Two side plates, 240 a year, join a robot's camera head to its tilt shaft. From that 8 mm shaft's axis, with the head level, the head's vertical bulkhead lies 89 mm forward with 4.5 mm holes 15 and 75 mm up, and a stop rod with M4 end threads sits 35 mm behind; each plate occupies 47 to 57 mm from the mid-plane. A fixed ball-shaped shield of 76 mm radius surrounds the axis, and over the 60° of tilt its side window leaves free only what lies above two lines, one rising 60° forward and one 60° backward, that each pass 17 mm from the axis on its lower side and are joined by an arc about it; forcing the head puts 6 N m on the shaft, which has a flat on top.

The plate can't run straight from shaft to bulkhead, because the shield is in the way. It has to climb out through the window and come down again outside.

So the arm leaves the 24 mm high boss at 60°, its underside 12 mm from the axis, which keeps 5 mm from the window's edge. It bends over above the ball and drops to the bulkhead. At the plate's inner face the ball's radius is 60 mm, and the arm passes 66 mm out.

The shape is flat, so I cut it from 10 mm aluminium 6061-T6, then drill, tumble and anodise it. The arm is narrowest by the boss, about 13.7 mm. If one plate takes all 6 N m, the stress is 6,000/(10 × 13.7²/6) = 19 MPa.

Ten millimetres also leaves room for threads in the edges: two M4 toward the bulkhead and an M5 set screw down onto the shaft's flat. A short tail behind the boss carries the stop rod and stays inside the ball. The arm also has a 22 mm hole.

CAD program (FreeCAD, mm):

```python
"""Head cheek. x points forward and y up from the tilt shaft's axis; z = 0 is the middle of the plate's thickness, 52 mm from the head's mid-plane."""

import math
import FreeCAD as App
import Part
from FreeCAD import Vector

SIDES = (-1, 1)
CLEAR = {3: 3.4, 4: 4.5, 5: 5.5, 6: 6.6, 8: 9, 10: 10.5}  # clearance holes
GLUE = 0.1  # here only the tolerance for finding the bore's edges
TILT_Z = 1090
TILT_RANGE = (-15, 45)
HEAD_Z = 1135
SLEEVE_FLANGE = (13, 3)
HEAD_SEAM_Y = 96
TILT_BEARING = (8, 16, 5)
SEAT_LEAD_IN = 0.3
CHEEK_T = 10
CHEEK_BOSS_R = 12
CHEEK_H = 74
CHEEK_SCREW_Z = 30
CHEEK_TAIL = 6
STOP_ROD_Y = -35
BULKHEAD_Y = HEAD_SEAM_Y - SLEEVE_FLANGE[1] - 4


def sin(degrees):
    return math.sin(math.radians(degrees))


def cos(degrees):
    return math.cos(math.radians(degrees))


def tan(degrees):
    return math.tan(math.radians(degrees))


def drill(part, holes, z, depth):
    """Takes {diameter: places} out of the part, from z upward."""
    for d, places in holes.items():
        for x, y in places:
            part = part.cut(Part.makeCylinder(d / 2, depth, Vector(x, y, z)))
    return part


def rounded_face(points, radii):
    """A flat face with a radius at each corner; 0 leaves the corner sharp."""
    arcs, ends = [], []
    for i, (p, r) in enumerate(zip(points, radii)):
        if r == 0:
            arcs.append(None)
            ends.append((p, p))
            continue
        a = (points[i - 1] - p).normalize()
        b = (points[(i + 1) % len(points)] - p).normalize()
        half = a.getAngle(b) / 2
        start, end = p + a * (r / math.tan(half)), p + b * (r / math.tan(half))
        middle = p + (a + b).normalize() * (r / math.sin(half) - r)
        arcs.append(Part.Arc(start, middle, end).toShape())
        ends.append((start, end))
    edges = []
    for i, arc in enumerate(arcs):
        edges.append(Part.LineSegment(ends[i - 1][1], ends[i][0]).toShape())
        if arc:
            edges.append(arc)
    return Part.Face(Part.Wire(edges))


CHEEK_WINDOW, CHEEK_RISE, CHEEK_FOOT = ((69, 55), 22), HEAD_Z - TILT_Z, 14
CHEEK_ARM, CHEEK_BACK_Y, CHEEK_BLENDS = (TILT_RANGE[1] - TILT_RANGE[0], 75), (5, 25), (6, 3)  # the arm's rise and length; its back at the boss and at the top


def cheek_outline():
    """As x and y from the tilt axis. Its arm rises through the shield's window, and comes down to the bulkhead outside the shield."""
    (rise, length), foot, top = CHEEK_ARM, CHEEK_RISE - CHEEK_H / 2, CHEEK_RISE + CHEEK_H / 2
    heel, nape = (CHEEK_BOSS_R * tan(rise / 2), -CHEEK_BOSS_R), (CHEEK_BACK_Y[0], CHEEK_BOSS_R)
    knee = (heel[0] + length * cos(rise), heel[1] + length * sin(rise))
    low, high = ([(STOP_ROD_Y - CHEEK_TAIL - 1, s * CHEEK_TAIL), (-CHEEK_BOSS_R, s * CHEEK_BOSS_R)] for s in SIDES)
    corners = [*low, heel, knee, (BULKHEAD_Y - CHEEK_FOOT, foot), (BULKHEAD_Y, foot), (BULKHEAD_Y, top), (CHEEK_BACK_Y[1], top), nape, *high[::-1]]
    radii = [0 if c[0] == BULKHEAD_Y else CHEEK_BLENDS[1] if c == nape else CHEEK_BLENDS[0] for c in corners]
    return rounded_face([Vector(x, y, 0) for x, y in corners], radii)


cheek = cheek_outline().translated(Vector(0, 0, -CHEEK_T / 2)).extrude(Vector(0, 0, CHEEK_T))
cheek = drill(cheek, {TILT_BEARING[0] + 0.02: [(0, 0)], CHEEK_WINDOW[1]: [CHEEK_WINDOW[0]], CLEAR[4]: [(STOP_ROD_Y, 0)]}, -CHEEK_T / 2, CHEEK_T)
cheek = cheek.makeChamfer(SEAT_LEAD_IN, [e for e in cheek.Edges if isinstance(e.Curve, Part.Circle) and abs(e.Curve.Radius - TILT_BEARING[0] / 2) < GLUE])
cheek = cheek.cut(Part.makeCylinder(2.5, CHEEK_BOSS_R, Vector(0, 0, 0), Vector(0, 1, 0)))  # M5
for s in SIDES:
    cheek = cheek.cut(Part.makeCylinder(2, 10, Vector(BULKHEAD_Y, CHEEK_RISE + s * CHEEK_SCREW_Z, 0), Vector(-1, 0, 0)))  # M4

result = cheek
Part.show(result)
```
